A toy robot's foot turns on this case, which holds its drive. Positions, in mm, are from the front axle (behind, above) and the foot's centre plane; "out" is toward the lid, which closes the case 12.5 out.

The motor lies at (31.9, 1.5), face 2.6 out, body on the far side (20.4 across, and 15.4 over its flats, which face front and rear), with a 6.15 × 1.6 boss and two M2 holes 12.4 apart, upright. Gears run 4.6 to 12.2 out on 2 mm pins, 12 long, at (22.0, 3.2) and (13.0, −1.0); the axle's gear has a radius of 10.3. A second 3 mm axle lies 54.5 behind; wheels begin 15.5 to each side. The ankle's 4 mm pin at (44, 28) bears 80 N, and a 3 mm pin at (22, 28) 67 N from a link 3 thick on the centre plane.

The sole's floor lies 10.8 below the axle. Ribs of the sole hold the case's ends, 12.5 ahead of the axle and 60.5 behind it, and ribs of the foot's cover hold it down, 13.4 above. 200,000 a year.

Putting every axis into one moulding keeps the gear distances right, because no joint lies between them. ABS is stiff and true enough, and the steel pins turn in it slowly or stand still.

The case is a shallow box, open to the lid, with a 1.7 mm wall that carries the motor by its boss and two screws. Long tubes lead both axles to 15.2 mm on the far side, just short of the wheels. With the lid's bearings at the other end, each axle is held close to both wheels. Only the last 3 mm of each tube is a bearing, with 0.25 mm of play; the rest is relieved.

A tower rises to the ankle, whose bearing has 0.15 mm of play, and to the link's pin, which is pressed in. Blind seats hold the gears' pins. The first gear's seat, 4.2 across, stands 9.85 ahead of the motor's axis and so only 9.85 − 2.1 − 7.7 = 0.05 mm from the motor's flat. That is too little, as the boss's play alone can use it up. The seats must be 3.8 across, which leaves 0.25 mm there and over 0.8 mm of wall round the pins.

The axle's gear reaches within 0.5 mm of the sole, so the case is open beneath it and the sole closes it. All holes run along the mould's pull, and no slide is needed.

The part in CadQuery (millimetres):

```python
"""Gear case.

x runs out from the foot's centre plane, y to the rear and z up from the ground; the front axle lies at y = -33, z = 14.
"""

import math
import cadquery as cq

ANKLE_Z = 42
PIVOT_Y = 11  # ankle
LINK_Y = -11  # the link's pin
ANKLE = (PIVOT_Y, ANKLE_Z)
WALL = 1.6
FILLET = WALL / 2  # inside corners between walls
ROOT = 0.6  # at the roots of ribs and bosses
DRAFT = 1
BOSS_DRAFT = 0.6
LEAD_IN = 0.3
FIT = 0.1  # a side, between pieces that are set together
PLAY = 0.25  # on the diameter of moulded bearings
LEG_PLAY = 0.15  # and of the ankle's
PRESS = 0.03  # interference on the diameter of knurled pins and motor shafts
SLIP = 0.05  # round pins that lie trapped
SCREW_D = 2.6
PILOT_D = 2.1
PILOT_DEPTH = 7.5
BOSS_D = 5.5
MODULE = 0.5


def tan(degrees):
    return math.tan(math.radians(degrees))


def polar(radius, degrees, about=(0, 0)):
    return about[0] + radius * math.cos(math.radians(degrees)), about[1] + radius * math.sin(math.radians(degrees))


def inset(points, by):
    """The outline moved inward; its corner radii follow."""
    flat = [cq.Vector(u, v, 0) for u, v, _ in points]
    moved = []
    for k, p in enumerate(flat):
        a, b = (p - flat[k - 1]).normalized(), (flat[(k + 1) % len(flat)] - p).normalized()
        q = p + cq.Vector(-a.y - b.y, a.x + b.x, 0) * (by / (1 + a.dot(b)))
        moved.append((q.x, q.y, max(points[k][2] - math.copysign(1, a.cross(b).z) * by, 0.3)))
    return moved


def ring(points, x):
    """The round corners of an outline at the height x, as control points."""
    at = [cq.Vector(x, u, v) for u, v, _ in points]
    corners = []
    for k, p in enumerate(at):
        a, b = at[k - 1] - p, at[(k + 1) % len(at)] - p
        turn = math.pi - a.getAngle(b)
        back = points[k][2] * math.tan(turn / 2)
        start = a.normalized() * min(back, 0.48 * a.Length)
        end = b.normalized() * min(back, 0.48 * b.Length)
        pull = 1 - 4 / 3 * math.tan(turn / 4) / math.tan(turn / 2)
        corners.append([p + start, p + start * pull, p + end * pull, p + end])
    return corners


def pad(points, root, tip, draft=DRAFT):
    """An extrusion from the height root to tip, which narrows toward tip."""
    low = ring(points, root)
    high = ring(inset(points, abs(tip - root) * tan(draft)), tip)
    faces = []
    for k in range(len(points)):
        side = [low[k - 1][-1], low[k][0], high[k][0], high[k - 1][-1]]
        faces.append(cq.Face.makeFromWires(cq.Wire.makePolygon(side, close=True)))
        faces.append(cq.Face.makeRuledSurface(cq.Edge.makeBezier(low[k]), cq.Edge.makeBezier(high[k])))
    for end in (low, high):
        edges = []
        for k, corner in enumerate(end):
            edges += [cq.Edge.makeLine(end[k - 1][-1], corner[0]), cq.Edge.makeBezier(corner)]
        faces.append(cq.Face.makeFromWires(cq.Wire.assembleEdges(edges)))
    return cq.Workplane(obj=cq.Solid.makeSolid(cq.Shell.makeShell(faces)))


def turned(at, *profile):
    """A revolve about the line along x through at, from steps (diameter, height)."""
    points = [(profile[0][1], 0), *[(h, d / 2) for d, h in profile], (profile[-1][1], 0)]
    return cq.Workplane("XY", origin=(0, *at)).polyline(points).close().revolve(360, (0, 0), (1, 0))


def peg(at, d, root, tip, draft=0.0):
    """A round pin or hole, d across at the height root, which narrows toward tip."""
    return turned(at, (d, root), (d - 2 * abs(tip - root) * tan(draft), tip))


def bore(at, d, mouth, end, draft=0.0):
    """A hole with a lead-in at its mouth."""
    way = math.copysign(LEAD_IN, end - mouth)
    return turned(at, (d + 2 * LEAD_IN, mouth), (d, mouth + way), (d - 2 * abs(end - mouth) * tan(draft), end))


PIN_D = 3
LINK_T = 3
ANKLE_PIN = (4, 50)
SOLE_FLOOR = 3.2
WHEEL_D = 28
WHEEL_X = 15.5
AXLES = [(-33, WHEEL_D / 2), (21.5, WHEEL_D / 2)]  # driven, idle; y, z
MOTOR_BOSS = (6.15, 1.6)
MOTOR_HOLES = 12.4  # two M2 in its face
FOOT_GEARS = [(10, 30), (10, 30), (12, 40)]
GEAR_WAYS = (170, 205, 175.6)  # from the motor to each next axis
CASE_X = (2.6, 4.3, 12.5, 13.9)  # motor's face, chamber, lid
GEAR_X = (4.6, 7.3, 10.1, 12.2)  # where each large gear starts, and where the last one ends
GEAR_PIN_X = 2
CASE_Y = (-45.5, 27.5)
CASE_TOP = 27.4
TOWER_X = (-8, 15)
CASE = [(CASE_Y[0], SOLE_FLOOR, 2), (CASE_Y[1], SOLE_FLOOR, 2), (CASE_Y[1], 20, 4), (23.5, CASE_TOP, 2), (16.4, CASE_TOP, 1), (16.2, ANKLE_Z + 5.6, 4), (-15.6, ANKLE_Z + 5.6, 4), (-16.4, 34, 2),
        (-19.8, 31, 2), (-20, CASE_TOP, 1), (-39, CASE_TOP, 6), (CASE_Y[0], 20, 6)]
CASE_SCREWS = [(5, 8.2), (-15, 28.8), (12.4, 33.5)]
GEAR_PIN = (2, 12)
AXLE_D = 3
GEAR_AT = [AXLES[0]]  # motor, first and second gear, axle
for (small, large), toward in zip(FOOT_GEARS[::-1], GEAR_WAYS[::-1]):
    GEAR_AT = [polar(-MODULE * (small + large) / 2, toward, GEAR_AT[0]), *GEAR_AT]
MOTOR_SCREWS = [(GEAR_AT[0][0], GEAR_AT[0][1] + s * MOTOR_HOLES / 2) for s in (1, -1)]

face, floor, rim, _ = CASE_X
link = (LINK_Y, ANKLE_Z)
bearings = [*[(at, AXLE_D + PLAY, 0.3 - WHEEL_X) for at in AXLES], (ANKLE, ANKLE_PIN[0] + LEG_PLAY, TOWER_X[0])]

# skin
case = pad(CASE, rim, face, BOSS_DRAFT)
for at in AXLES:
    case = case.union(peg(at, 6.8, face + 1, 0.3 - WHEEL_X, DRAFT))
case = case.union(peg(ANKLE, 8.4, face + 1, TOWER_X[0], DRAFT))
case = case.union(peg(link, 6.6, face + 1, LINK_T / 2 + 0.15))
for at in GEAR_AT[1:3]:
    case = case.union(peg(at, 4.2, face + 1, GEAR_PIN_X - 1.1))

# room, in which the bosses are left standing
room = pad([(u, v, max(r, FILLET)) for u, v, r in inset(CASE, 1.3)], rim, floor, BOSS_DRAFT)
room = room.faces("<X").edges().fillet(ROOT)
room = room.union(
    cq.Workplane(cq.Plane(origin=(rim, AXLES[0][0], 4), xDir=(0, 1, 0), normal=(-1, 0, 0)))
    .rect(2 * 6.6, 4)
    .extrude(rim - (GEAR_X[2] - 0.4), taper=BOSS_DRAFT)
)  # the last gear reaches down to the sole
for at in CASE_SCREWS:
    room = room.cut(peg(at, BOSS_D, rim, -45, -BOSS_DRAFT))
room = room.cut(peg(link, 6, 10.4, -45, -BOSS_DRAFT))
room = room.cut(peg(GEAR_AT[2], 4, GEAR_X[1] - 0.2, 0))
case = case.cut(room)

# bearings, relieved behind
for at, d, end in bearings:
    relief = d + 0.1
    case = case.cut(turned(
        at,
        (d + 2 * LEAD_IN, end),
        (d, end + LEAD_IN),
        (d, end + 3),
        (relief, end + 3),
        (relief + 2 * (floor + 0.1 - end - 3) * tan(BOSS_DRAFT), floor + 0.1),
    ))
case = case.cut(bore(link, PIN_D - PRESS, LINK_T / 2 + 0.15, 9))

# pilots
for at in CASE_SCREWS:
    case = case.cut(turned(
        at,
        (SCREW_D + 0.1, rim),
        (PILOT_D, rim - 0.5),
        (PILOT_D - 2 * PILOT_DEPTH * tan(BOSS_DRAFT), rim - PILOT_DEPTH),
    ))

# motor and gear pins
case = case.cut(peg(GEAR_AT[0], MOTOR_BOSS[0] + FIT, floor + 0.1, face - 1))
for at in MOTOR_SCREWS:
    case = case.cut(peg(at, 2.3, floor + 0.1, face - 1))
for at, x in zip(GEAR_AT[1:3], (floor + 0.01, GEAR_X[1] - 0.2)):
    case = case.cut(bore(at, GEAR_PIN[0] + SLIP + 2 * (x - GEAR_PIN_X) * tan(DRAFT), x, GEAR_PIN_X - SLIP, DRAFT))

result = case
```
